Main structure of a 550 g quadcopter. Datum: centre of the motor square, z up from the ground, nose toward −y; mm.
- Four motors at (±90, ±90): 16 mm flange seated at z 80.7, three M2 screws on a 12 mm circle, 4 N thrust each. Their wires run hidden to the hull. Hover shakes at 146 Hz.
- Under each motor: a cap with a half-round lens, 22.5 mm across, that reaches up to z 79.2. Its two screws rise 6.5 mm to either side of the motor's axis and 4.6 mm inward along the arm, through lugs of the lower shell whose tops lie at z 74.9.
- Lower shell: seam at z 78, climbing from y −55 to z 85.5 at y −84. Its screws rise at (±25, −68), (±39, −39), (±37, 37), (±30, 56) to faces at z 76.5.
- Boards hung inside: main, z 84.2, (±24, −54), (±9, 5.5); receiver, z 89.2, (±16.5, −49.5); compass, z 90, (±8.5, −75).
- Radio board outside, covered: underside z 85.2, (±17.5, 33), (±15, 59.5); leads pass down at y 25.
- Antenna jack: 6.5 mm hole at (0, −30), outer face z 93.8.
- Landing, 25 N; dew; 5,000 a year.

Motors, boards and antenna all have to sit true to one another, so one injection moulding carries them all, arms included. PC-ABS takes the knocks. Walls are 1.4 mm with 1° of draft, and everything draws along z.

The arms are hollow for the wires. They narrow to about 14.4 mm wide, 105 mm from the centre, and widen to the hull. The widths aim to keep the arm's own frequencies to either side of 146 Hz; a tap test must show it.

Each motor sits in a cup with a 1.5 mm floor, where three ribs centre its flange with 0.1 mm of play. Bosses 4.4 mm across hang from the roof to each board's height, with 1.6 mm pilots for thread-forming screws.

The radio board stands over a deck sunk to z 84. A rim 1.8 mm high round the lead slot keeps dew out, and two gutters drain the deck over the tail.

CAD program (build123d, mm):

```python
"""Upper shell."""

import math
from functools import cache
from build123d import *

SPAN = 180
REACH = SPAN / math.sqrt(2)
ARM_ANGLES = (135, -135, -45, 45)  # rotors 1 to 4; 1 and 3 turn anticlockwise
WALL = 1.4
RIB = 0.9
DRAFT, BOSS_DRAFT = 1, 0.7
SLOPE = math.tan(math.radians(DRAFT))
BOSS_D = 4.4
PILOT_D = 1.6
CLEAR_D = 2.2
SEAM, NOSE_SEAM, BELLY = 78, 85.5, 52
NOSE_Y, STEP_Y, CLIMB_Y, CLIMB_HALF = -84, -60, -55, 42
TAIL_Y = 72
HOOD = [(-86, 11.6, 64.5, 95.6, 0.74, 0.6), (-79, 20.5, 61.4, 96, 0.77, 0.72), (-73, 26.3, 59.8, 96.2, 0.8, 0.82), (-66, 31.3, 58.5, 96.2, 0.83, 0.9),
        (-58, 34.6, 57.8, 96, 0.84, 0.92), (-48, 34.5, 58.5, 95.5, 0.8, 0.9), (-30, 31, 62, 94.6, 0.7, 0.85), (-10, 25, 64, 94.5, 0.7, 0.8),
        (10, 18, 66, 94.3, 0.7, 0.75), (28, 12, 68, 93.5, 0.7, 0.7)]
HULL = [(-62, 34.9, 57.2, 91.5, 0.87, 0.86), (-56, 40.6, 55.8, 92, 0.85, 0.8), (-50, 44.2, 54.4, 92.2, 0.81, 0.74), (-43, 45.5, 52.4, 92.3, 0.78, 0.68),
        (-30, 43.5, 50, 92.3, 0.82, 0.64), (-10, 38.5, 50, 92.2, 0.96, 0.62), (15, 35.6, 50, 91.5, 1, 0.62), (40, 35, 50, 89, 1, 0.72),
        (60, 34.4, 50.2, 87.5, 1, 0.8), (74, 33, 50.8, 86, 1, 0.85)]
FRONT_ARM = [(44, 11.5, 70.2, 81.4, 0.85, 0.9), (65, 9.3, 71.4, 81.6, 0.85, 0.9), (90, 7.8, 73.6, 82.7, 0.88, 0.9), (105, 7.2, 75, 83.7, 0.9, 0.9),
             (112, 7.7, 74.6, 84.3, 0.88, 0.9), (120, 9.3, 72.6, 84.6, 0.85, 0.9)]
REAR_ARM = [(32, 14, 72.6, 86.4, 0.85, 0.85), (60, 10.2, 73.6, 85.2, 0.85, 0.9), (90, 7.8, 74.6, 84.2, 0.88, 0.9), (105, 7.2, 75, 84.1, 0.9, 0.9),
            (112, 7.7, 74.6, 84.4, 0.88, 0.9), (120, 9.3, 72.6, 84.6, 0.85, 0.9)]
ARM_MOUTH = (119, 6.6, 74, 84.6, 0.85, 0.9)  # where an arm's channel opens into the pod
LIP_H, GROOVE_INSET, LIP_PLAY, LIP_ENDS = 1, 0.65, 0.1, (-47, 67, 111)  # stepped seam: front, tail and arm ends
ARM_RIBS, ARM_RIB_L, ARM_RIB_Z = (82, 99), 22, 80.4
JOIN_Z = 76.5
CHEEK_SCREW = (25, -68)
DIMPLE, DIMPLE_D, DIMPLE_FLOOR = (16, 12.5), 2, 90  # one to each side of the hood, ahead of the tail cover
ROOT_SCREWS, TAIL_SCREW = ((39, -39), (37, 37)), (30, 56)
DECK = 84
COVER_TOP = 101.5
COVER_FRONT, COVER_REAR, COVER_CORNER = (27.7, 20), (23.5, 67), 9  # half width and station
DECK_SLOT, UPSTAND = (30, 4.4, 25.2), 1.8  # width, length, station; a rim round it keeps water out
DRAIN_X, DRAIN_W = 12, 3  # two gutters lead from the deck over the tail
POD_D, POD_TOP, POD_BOTTOM, POD_BORE = 23.5, 85, 72, 20.8
SEAT_Z, SEAT_UNDER, RELIEF_D = 80.7, 79.2, 7.5  # the motor's seat
LENS_D = 22.5
LENS_WALL = 1
LENS_ARC = 178
POD_WINDOW_ARC = 206
LENS_LIP = 1  # under the motor's seat, behind the lens's upper edge
CAP_TOP = 72.8
POD_SCREW, POD_LUG_T = (6.5, -4.6), 1.3  # the pod's screws clamp a lug of the lower shell, which ties the arm's halves
BASE_D = 16
MOTOR_PCD = 12
ANTENNA_Y = -30
ANTENNA_SEAT = 93.8
NECK_D = 12.5
SMA_HOLE = 6.5
SMA_HEX = 8
MAIN_BACK = 84.2
MAIN_SCREWS = ((24, -54), (9, 5.5))
RTK = (40, 26, 1)
RTK_Y = -49.5
RTK_Z = 88.2
RTK_SCREW = 16.5
COMPASS_Y = -75
COMPASS_BACK = 90
COMPASS_SCREW = 8.5
RADIO_Z = 85.2
RADIO_SCREWS = ((17.5, 33), (15, 59.5))
POD_BOARD_T = 0.8


def pairs(*points):
    """Each point, and its mirror image across the centre plane."""
    return [(side * x, *rest) for x, *rest in points for side in (1, -1)]


SHELL_SCREWS = (CHEEK_SCREW, *ROOT_SCREWS, TAIL_SCREW)
RTK_FACE = RTK_Z + RTK[2]
POD_BOARD_TOP = CAP_TOP + POD_BOARD_T
POD_LUG_TOP = POD_BOARD_TOP + POD_LUG_T
PODS = [Rot(0, 0, angle) * Pos(0, REACH, 0) for angle in ARM_ANGLES]
RIGHT_PODS = PODS[1:3]
MOTOR_SCREWS = [(MOTOR_PCD / 2 * math.sin(math.radians(a)), MOTOR_PCD / 2 * math.cos(math.radians(a))) for a in (60, 180, 300)]


def outline(*corners):
    """A flat face in XY through (x, y), or (x, y, radius) for a round corner."""
    face = Face(Wire.make_polygon([c[:2] for c in corners]))
    for x, y, radius in (c for c in corners if len(c) == 3):
        face = face.fillet_2d(radius, [face.vertices().sort_by_distance((x, y, 0))[0]])
    return face if face.normal_at().Z > 0 else -face


def profile(*corners):
    """The same through (radius, height), to be revolved about Z."""
    return Plane.XZ * outline(*corners)


def turned(*corners):
    return Solid.revolve(profile(*corners), 360, Axis.Z)


def post(d, tip, root, draft=BOSS_DRAFT):
    """A boss or core pin: d across at the height of its tip, growing toward its root."""
    return turned((0, tip), (d / 2, tip), (d / 2 + abs(root - tip) * math.tan(math.radians(draft)), root), (0, root))


def pilot(end, mouth):
    """The cored hole for a thread-forming screw."""
    return post(PILOT_D - 0.1, end, mouth)


def rod(d, z0, z1):
    return post(d, z0, z1, 0)


def block(x0, x1, y0, y1, z0, z1):
    return Solid.make_box(x1 - x0, y1 - y0, z1 - z0, Plane((x0, y0, z0)))


def slot(width, length, z0, z1, corner=0.4):
    x, y, r = width / 2, length / 2, min(width, length) * corner
    return Solid.extrude(Pos(0, 0, z0) * outline((-x, -y, r), (x, -y, r), (x, y, r), (-x, y, r)), (0, 0, z1 - z0))


def fin(width, length, tip, root, draft=BOSS_DRAFT):
    """A rib, or the steel of a slot: width along X at the height of its tip, length along Y."""
    foot = width / 2 + abs(root - tip) * math.tan(math.radians(draft))
    return Solid.extrude(Pos(0, -length / 2, 0) * profile((-width / 2, tip), (width / 2, tip), (foot, root), (-foot, root)), (0, length, 0))


def across(corners, half):
    """A prism along X through (y, z), half to each side."""
    return Solid.extrude(Plane.YZ.offset(-half) * outline(*corners), (2 * half, 0, 0))


def drafted(face, z0, z1, draft=DRAFT):
    """The face at z0, carried to z1 and narrowing on the way; it widens with a negative draft."""
    start = Pos(0, 0, z0) * (face if z1 > z0 else -face)
    return Solid.extrude_taper(start, (0, 0, z1 - z0), draft)


def sector(arc, *corners):
    """A profile turned through arc degrees, evenly about +Y."""
    return Rot(0, 0, 90 - arc / 2) * Solid.revolve(profile(*corners), arc, Axis.Z)


def even(rows, count):
    """Rows at even steps, on curves that pass through the given ones and never overshoot them."""
    steps = [math.hypot(b[0] - a[0], b[1] - a[1]) for a, b in zip(rows, rows[1:])]
    rates = [[(v - u) / h for u, v in zip(a, b)] for a, b, h in zip(rows, rows[1:], steps)]
    slopes = [rates[0], *([2 * p * q / (p + q) if p * q > 0 else 0 for p, q in zip(a, b)] for a, b in zip(rates, rates[1:])), rates[-1]]
    out = []
    for i in range(count):
        s, k = i * sum(steps) / (count - 1), 0
        while k < len(steps) - 1 and s > steps[k]:
            s, k = s - steps[k], k + 1
        t, h = s / steps[k], steps[k]
        out.append([(1 + 2 * t) * (1 - t) ** 2 * a + t * (1 - t) ** 2 * h * p + t * t * (3 - 2 * t) * b + t * t * (t - 1) * h * q
                    for a, b, p, q in zip(rows[k], rows[k + 1], slopes[k], slopes[k + 1])])
    return out


def inset_rows(rows, inset, count=18):
    """The rows of the surface that lies inset under the given one."""
    rows = even(rows, count)
    near = [(rows[max(k - 1, 0)], rows[min(k + 1, count - 1)]) for k in range(count)]
    depth = [[inset * math.hypot(1, (b[i] - a[i]) / (b[0] - a[0])) for i in (1, 2, 3)] for a, b in near]
    return [(r[0], r[1] - d[0], r[2] + d[1], r[3] - d[2], r[4], r[5]) for r, d in zip(rows, depth)]


def arch(y, half, base, crown, full, skirt=0):
    """A curve across Y from one foot over the crown to the other, drafted at its feet; skirt runs it on past them."""
    rise = crown - base
    a, b = Vector(half, y, base), Vector(half - 1.5 * SLOPE * full * abs(rise), y, base + full * rise)
    c, d = Vector(0.96 * full * half, y, crown), Vector(0, y, crown)

    def on(p, q):
        return p + (p - q) * skirt

    quarter = [on(on(on(a, b), on(b, c)), on(on(b, c), on(c, d))), on(on(b, c), on(c, d)), on(c, d)]
    return Edge.make_bspline(quarter + [Vector(-p.X, p.Y, p.Z) for p in reversed(quarter)], [0] * 4 + [1] * 2 + [2] * 4, 3)


def vault(arches):
    """The solid under a row of arches."""
    return Solid.make_loft([Wire([a, Edge.make_line(a @ 1, a @ 0)]) for a in arches])


def seam_at(y):
    return SEAM + max(CLIMB_Y - y, 0) * (NOSE_SEAM - SEAM) / (CLIMB_Y - NOSE_Y)


def half_space(side, past=0):
    """All above (side 1) or below (side -1) the seam, and past beyond it."""
    level, far = SEAM - side * past, 2 * NOSE_Y
    ramp = across([(CLIMB_Y, level), (far, seam_at(far) - side * past), (far, level)], CLIMB_HALF)
    return block(-SPAN, SPAN, -SPAN, SPAN, level, 2 * SEAM).cut(ramp) if side > 0 else block(-SPAN, SPAN, -SPAN, SPAN, 0, level).fuse(ramp)


def between(front, rear, inset=0):
    """All between two cross walls, which lean away from the seam for draft."""
    far, (y0, z0), (y1, z1) = 50, (front + inset, seam_at(front)), (rear - inset, seam_at(rear))
    lean = far * SLOPE
    return across([(y0 + lean, z0 - far), (y0, z0), (y0 + lean, z0 + far), (y1 - lean, z1 + far), (y1, z1), (y1 - lean, z1 - far)], far)


def lofted(rows, side, inset, past, seam=seam_at):
    return vault(arch(y, half, seam(y) - side * past, top if side > 0 else bottom, above if side > 0 else below, 0.08)
                 for y, half, bottom, top, below, above in inset_rows(rows, inset))


@cache
def skin(side, inset=0):
    """The right half of hood, hull, arms and pods on one side of the seam. With an inset it is the room under the skin, which runs a little past the seam."""
    past = 1.2 if inset else 0
    space = half_space(side, past) & block(0, SPAN, -SPAN, SPAN, BELLY + inset, 2 * SEAM)
    hood = lofted(HOOD, side, inset, past) & (space & between(NOSE_Y, COVER_FRONT[1] + 5 if side > 0 else STEP_Y + 10, inset))
    hull = lofted(HULL, side, inset, past) & (space & between(STEP_Y, TAIL_Y, inset))
    if inset < WALL:
        pod = post(POD_D - 2 * inset - 0.2, POD_TOP - inset if side > 0 else POD_BOTTOM, SEAM - side * past, DRAFT)
    else:
        pod = post(POD_BORE - 0.2, SEAT_UNDER if side > 0 else POD_BOTTOM - 1, SEAM - side * past, DRAFT)
    arms = []
    for rows, angle in zip((FRONT_ARM, REAR_ARM), ARM_ANGLES[1:3]):
        arm = lofted([*rows[:-1], ARM_MOUTH] if inset >= WALL else rows, side, inset, past, lambda y: SEAM) & half_space(side, past)
        arms.append(Rot(0, 0, angle) * arm.fuse(Pos(0, REACH, 0) * pod))
    return hull.fuse(hood, *arms)


def seam_plan(inset, longer=0):
    """The right half of the stepped seam's plan, inset from the skin."""
    def plan(rows, start, end, left):
        edge = Edge.make_spline([(half, y) for y, half, *_ in inset_rows(rows, inset)])
        other = edge.mirror(Plane.YZ)
        face = Face(Wire([edge, Edge.make_line(edge @ 1, other @ 1), other, Edge.make_line(other @ 0, edge @ 0)]))
        return (face if face.normal_at().Z > 0 else -face) & outline((left, start - longer), (SPAN, start - longer), (SPAN, end + longer), (left, end + longer))

    front, tail, arm_end = LIP_ENDS
    arms = [Rot(0, 0, angle) * plan(rows, 0, arm_end, -SPAN) for rows, angle in zip((FRONT_ARM, REAR_ARM), ARM_ANGLES[1:3])]
    return (plan(HULL, front, tail, 0) + arms).face()


def cover_plan(more=0):
    (w0, y0), (w1, y1), r = COVER_FRONT, COVER_REAR, COVER_CORNER + more
    return outline((-w0 - more, y0 - more, r), (w0 + more, y0 - more, r), (w1 + more, y1 + more, r), (-w1 - more, y1 + more, r))


def deck_pocket(more=0):
    drain = Pos(DRAIN_X, TAIL_Y - 2) * fin(DRAIN_W + 2 * more, 10, DECK - more, COVER_TOP, DRAFT)
    return drafted(cover_plan(0.2 + more), DECK - more, COVER_TOP, -DRAFT).fuse(drain)


def motor_cup(floor=SEAT_Z):
    return post(POD_BORE - 0.2 - 2 * (SEAT_Z - floor) * SLOPE, floor, POD_TOP + 1, DRAFT)


def pod_window(top):
    return sector(POD_WINDOW_ARC, (POD_BORE / 2 - 0.6, POD_BOTTOM - 1), (POD_D, POD_BOTTOM - 1), (POD_D, top), (POD_BORE / 2 - 0.6, top))


@cache
def upper_half():
    roof = COVER_TOP
    hung = [*((at, JOIN_Z, 5.4) for at in SHELL_SCREWS), *((at, MAIN_BACK, 5.4) for at in MAIN_SCREWS),
            ((RTK_SCREW, RTK_Y), RTK_FACE, 4.6), ((COMPASS_SCREW, COMPASS_Y), COMPASS_BACK, 4.6)]  # bosses: place, height, depth of the pilot
    with BuildPart() as room:
        add(skin(1, WALL))
        extrude(Pos(0, 0, SEAM - 1) * seam_plan(GROOVE_INSET, 0.3), 1 + LIP_H + LIP_PLAY)
        crossed = [Rot(0, 0, angle) * Pos(0, r) * Rot(0, 0, slant) * fin(RIB, ARM_RIB_L, ARM_RIB_Z, roof) for angle in ARM_ANGLES[1:3] for r in ARM_RIBS for slant in (45, -45)]
        jack_pad = Pos(0, ANTENNA_Y) * post(NECK_D + 4, ANTENNA_SEAT - WALL - 1, roof, DRAFT)
        add([deck_pocket(WALL), jack_pad, *crossed, *(Pos(*at) * post(BOSS_D, z, roof, DRAFT) for at, z, _ in hung)], mode=Mode.SUBTRACT)
    with BuildPart() as shell:
        add(skin(1))
        add(room.part, mode=Mode.SUBTRACT)
        add([deck_pocket(), Pos(*DIMPLE) * post(DIMPLE_D, DIMPLE_FLOOR, roof, DRAFT), *(pod * cut for pod in RIGHT_PODS for cut in (motor_cup(), pod_window(SEAT_UNDER)))], mode=Mode.SUBTRACT)
        behind = LENS_D / 2 - LENS_WALL - 0.1
        lens_lip = sector(LENS_ARC - 10, (behind - 1, SEAT_UNDER + 0.3), (behind - 1, SEAT_UNDER - LENS_LIP), (behind - 0.3, SEAT_UNDER - LENS_LIP), (behind, SEAT_UNDER - 0.4), (behind, SEAT_UNDER + 0.3))
        upstand = Pos(0, DECK_SLOT[2]) * slot(DECK_SLOT[0] + 2 * RIB, DECK_SLOT[1] + 2 * RIB, DECK - 0.5, DECK + UPSTAND) & block(0, SPAN, 0, SPAN, 0, SPAN)
        in_pod = [lens_lip, *(Rot(0, 0, a) * Pos(0, BASE_D / 2 + 1.6) * fin(RIB, 3, SEAT_Z + 2, SEAT_Z - 0.5) for a in (0, 120, 240)),  # ribs that centre the motor
                  *(Pos(*at) * post(BOSS_D - 0.4, POD_LUG_TOP, SEAT_UNDER + 0.5, DRAFT) for at in pairs(POD_SCREW))]
        add([upstand, *(pod * solid for pod in RIGHT_PODS for solid in in_pod),
             *((Pos(*at) * post(BOSS_D, JOIN_Z, roof, DRAFT)) & half_space(-1) for at in SHELL_SCREWS),
             *(Pos(*at) * post(BOSS_D + 0.6, RADIO_Z, DECK - 0.5) for at in RADIO_SCREWS)])
        in_seat = [rod(RELIEF_D, SEAM, POD_TOP), *(Pos(*at) * rod(CLEAR_D, SEAM, POD_TOP) for at in MOTOR_SCREWS),
                   *(Pos(*at) * pilot(SEAT_UNDER + 0.4, POD_BOTTOM) for at in pairs(POD_SCREW))]
        for_jack = [post(NECK_D + 1, ANTENNA_SEAT, roof, DRAFT), rod(SMA_HOLE, SEAM, roof), hexagon(SMA_HEX + 0.2, SEAM, ANTENNA_SEAT - WALL)]
        add([*(pod * hole for pod in RIGHT_PODS for hole in in_seat), *(Pos(0, ANTENNA_Y) * cut for cut in for_jack),
             *(Pos(*at) * pilot(z + depth, z - 1) for at, z, depth in hung),
             *(Pos(*at) * rod(CLEAR_D, DECK - WALL - 1, RADIO_Z + 1) for at in RADIO_SCREWS),
             Pos(0, DECK_SLOT[2]) * slot(*DECK_SLOT[:2], DECK - WALL - 1, DECK + UPSTAND + 1)], mode=Mode.SUBTRACT)
    return shell.part


def hexagon(across_flats, z0, z1):
    r = across_flats / math.sqrt(3)
    return Solid.extrude(Pos(0, 0, z0) * outline(*((r * math.cos(k * math.pi / 3), r * math.sin(k * math.pi / 3)) for k in range(6))), (0, 0, z1 - z0))


with BuildPart() as shell:
    add(upper_half())
    mirror(about=Plane.YZ)

result = shell.part
```
